- Needed: 450 a year, three in each floor lock of a wheeled stand.
- Job: carries two swinging plates between the base's side walls.
- Datum: the axle's middle.
- Walls: 3 thick, inner faces at ±89, each with a 10.1 hole. A sleeve 4 long, 6.2 bore and 9.9 outside, lies in each hole and must be held from outside.
- Plates: 10 thick, bore 14.2, from ±64.4 to ±74.4. On two of the three axles nothing else stops them from sliding inward.
- Load: up to 0.7 kN on each plate. They swing about 45 degrees a few times a day.
- Fitting: the axle comes up between the finished walls from below, with its plates on.
- Greased, close to a wet-mopped floor.

Because the axle must rise between walls 178 apart, it can't pass through them. It is 177 long, which leaves 0.5 at each end, and an M6 thread 18 deep in each end takes a screw through the wall's sleeve.

The shank is 14 mm bright bar, used as drawn, so only the ends and grooves are machined. Free-cutting steel suits the facing, grooving and tapping.

Two circlip grooves, 13.4 across, lie just inside the plates and keep them from sliding inward. All three axles get the grooves, so there is one piece to stock. The bending moment is 0.7 kN × 21 mm, about 15 N m. At a groove that makes 62 N/mm², well within this steel. The ends have 0.5 chamfers, and zinc plating protects the axle near the wet floor.

The part in FreeCAD (millimetres):

```python
"""Lock axle."""

import FreeCAD as App
import Part
from FreeCAD import Vector

SIDES = (1, -1)
PEDAL_THREAD = 14.29  # 9/16-20, the bicycle pedal thread
PITCH = {3: 0.5, 4: 0.7, 5: 0.8, 6: 1, 8: 1.25, 10: 1.5, PEDAL_THREAD: 1.27}  # ISO metric coarse
CORE = {3: 2.5, 4: 3.3, 5: 4.2, 6: 5, 8: 6.8, 10: 8.5, PEDAL_THREAD: 13}
LINK_WASHER = (8.4, 16, 1.6)
CIRCLIP = {12: (11.5, 1, 3.3, 1.8), 14: (13.4, 1, 3.5, 2.1), 15: (14.3, 1, 3.6, 2.2), 20: (19, 1.2, 4, 2.6)}  # DIN 471: groove, thickness, lug, width
BASE_T = 3
BASE_HALF = 92
LOCK_T = 10
RAIL_X = 76
LOCK_AXLE_D = 14
LOCK_AXLE_THREAD = 18
AXLE_PLAY = 0.5
LINK_X = RAIL_X - LINK_WASHER[2] - LOCK_T


def tapped(d, depth, point, direction):
    """A blind thread, drilled three pitches deeper."""
    thread = Part.makeCylinder(d / 2, depth, point, direction)
    core = Part.makeCylinder(CORE[d] / 2, depth + 3 * PITCH[d], point, direction)
    return thread.fuse(core)


def turned(profile):
    """Revolves (radius, z) points about z."""
    points = [Vector(r, 0, z) for r, z in profile]
    section = Part.Face(Part.makePolygon(points + points[:1]))
    return section.revolve(Vector(0, 0, 0), Vector(0, 0, 1), 360)


def both_ends(half):
    """The profile of a piece that is alike about z = 0."""
    return [(r, -z) for r, z in reversed(half)] + half


def groove(shaft, z):
    """A DIN 471 groove from z upward."""
    root, thick = CIRCLIP[shaft][:2]
    return [(shaft / 2, z), (root / 2, z), (root / 2, z + thick + 0.1), (shaft / 2, z + thick + 0.1)]


AXLE_END, LOCK_CLIP_X = BASE_HALF - BASE_T - AXLE_PLAY, LINK_X - 1.2
LOCK_AXLE = both_ends([*groove(LOCK_AXLE_D, LOCK_CLIP_X), (LOCK_AXLE_D / 2, AXLE_END - 0.5), (LOCK_AXLE_D / 2 - 0.5, AXLE_END), (0, AXLE_END)])

axle = turned(LOCK_AXLE)
for s in SIDES:
    axle = axle.cut(tapped(6, LOCK_AXLE_THREAD, Vector(0, 0, s * AXLE_END), Vector(0, 0, -s)))

result = axle
Part.show(result)
```
